Design the top closure of a small air cylinder that opens a gas valve. It admits the air, backs the closing spring and stops the pistons. Heights are from the cylinder's top face, up positive.

- Cylinder: 37.3 mm outside; 34.4 mm register bore, 1.7 mm deep; M34 × 1 thread below it, down to -12.
- Spring: 24 mm outside, 17 mm inside, 29.5 mm free. It needs a seat at +4 and stands on the piston at -18.2, or at -18.9 during assembly.
- Piston: its 16 mm hub must stop at -11. Its 7.9 mm nose takes in the air and reaches -4.5; the nose's O-ring needs an 8 mm bore from -9.6 to -5.5.
- Air: 1/8 NPT female port on top, 8.2 bar at most, acting on 1,360 mm² of piston.
- Removing an air fitting with 12 N m must not loosen the closure.
- Room: 42 mm across and up to +19, without the fitting.
- Low weight; 8,000 a year; -23 to 65 °C.

Spring seat, piston stop and air port share one axis, so a central boss holds the stop and the port, and the spring sits between it and a threaded skirt.

- **Boss:** 16 mm across, ending at -11 to meet the hub. The air port runs down into it, so the cap rises only 6.5 mm above the cylinder. Below the port, an 8 mm bore with a lead-in takes the nose.
- **Spring pocket:** 16 to 25 mm in diameter, 0.5 mm clear of the spring on both sides. At 8.2 bar the pistons push up with 1,360 × 0.82 = 1,115 N. The 2.5 mm roof then bends at about 1,115 / (π × 16) × 2.25 × 6 / 2.5² = 48 MPa.
- **Skirt:** 11 mm long. When the spring first touches, its end is 4.4 mm down the cylinder, already in the thread.
- **Register:** 0.04 mm play centres the nose bore, which a thread alone would not.
- **Spanner holes:** two, for tightening to 30 N m with threadlocker, well above the fitting's 12.

Turned 6061-T6, pocket milled, anodised except on threads and register. It weighs about 11.4 cm³ × 2.7 = 31 g; steel would weigh 90.

The model, in OpenSCAD:

```openscad
// Cylinder cap.

$fn = 96;
eps = 0.01;

EDGE = 0.3;  // broken edge
LEAD_L = 0.8;  // lead-in for an O-ring
LEAD_ANGLE = 30;
CYL_D = 37.3;
CAP_H = 6.5;
CAP_ROUND = 2;
SEAM = 0.2;
FINE_DEPTH = 0.7;
FINE_RELIEF = 2;
CAP_THREAD = 34;
SKIRT_L = 11;
REGISTER_D = 34.4;  // centres the cap on the piston bores
REGISTER_L = 1.5;
REGISTER_PLAY = 0.04;
ROD_BORE = 8;
HUB_D = 16;
POCKET_D = 25;
CAP_ROOF = 2.5;
AIR_THREAD = 10.13;
AIR_CORE = 8.85;
AIR_TAPER = 1 / 16;
AIR_THREAD_L = 8.5;
AIR_DEPTH = 10.5;
SPANNER_D = 3;
SPANNER_DEPTH = 2.5;
SPANNER_CIRCLE = 29.5;
LEAD = LEAD_L * tan(LEAD_ANGLE);

// Half the section of a plain ring.
module band(inner_d, outer_d, z0, z1) {
    translate([inner_d / 2, z0])
        square([(outer_d - inner_d) / 2, z1 - z0]);
}

// A corner on the air port's cone that is d across at the mouth.
function taper(d, depth) = [(d - AIR_TAPER * depth) / 2, CAP_H - depth];

AIR_SINK = (AIR_THREAD + EDGE - AIR_CORE) / 2;
REGISTER_R = (REGISTER_D - REGISTER_PLAY) / 2;

// Outside of the cap, from the skirt up to the rounded rim
CAP_OUTSIDE = [
    [CAP_THREAD / 2 - FINE_DEPTH, -SKIRT_L],
    [CAP_THREAD / 2, FINE_DEPTH - SKIRT_L],
    [CAP_THREAD / 2, -REGISTER_L],
    [REGISTER_R, EDGE - REGISTER_L],
    [REGISTER_R, 0],
    [CYL_D / 2 - SEAM, 0],
    [CYL_D / 2, SEAM],
    for (i = [0:24])
        [CYL_D / 2 - CAP_ROUND + CAP_ROUND * cos(i * 90 / 24),
         CAP_H - CAP_ROUND + CAP_ROUND * sin(i * 90 / 24)]
];

// Air port and rod bore, from the mouth down
CAP_INSIDE = [
    [AIR_CORE / 2 + AIR_SINK, CAP_H],
    taper(AIR_CORE, AIR_SINK),
    taper(AIR_CORE, AIR_DEPTH),
    [ROD_BORE / 2, CAP_H - AIR_DEPTH],
    [ROD_BORE / 2, LEAD_L - SKIRT_L],
    [ROD_BORE / 2 + LEAD, -SKIRT_L]
];

module cap_section() {
    difference() {
        polygon(concat(CAP_OUTSIDE, CAP_INSIDE));
        // thread relief
        band(CAP_THREAD - 2 * FINE_DEPTH, CAP_THREAD + 2 * eps,
             -REGISTER_L - FINE_RELIEF, -REGISTER_L);
        // spring pocket
        band(HUB_D, POCKET_D, -SKIRT_L - eps, CAP_H - CAP_ROOF);
        // air thread
        polygon([
            [0, CAP_H - AIR_THREAD_L],
            taper(AIR_THREAD, AIR_THREAD_L),
            taper(AIR_THREAD, -eps),
            [0, CAP_H + eps]
        ]);
    }
}

module cap() {
    difference() {
        rotate_extrude() cap_section();
        // spanner holes
        for (a = [0, 180])
            rotate([0, 0, a])
                translate([SPANNER_CIRCLE / 2, 0, CAP_H - SPANNER_DEPTH])
                    cylinder(d = SPANNER_D, h = SPANNER_DEPTH + eps);
    }
}

cap();
```
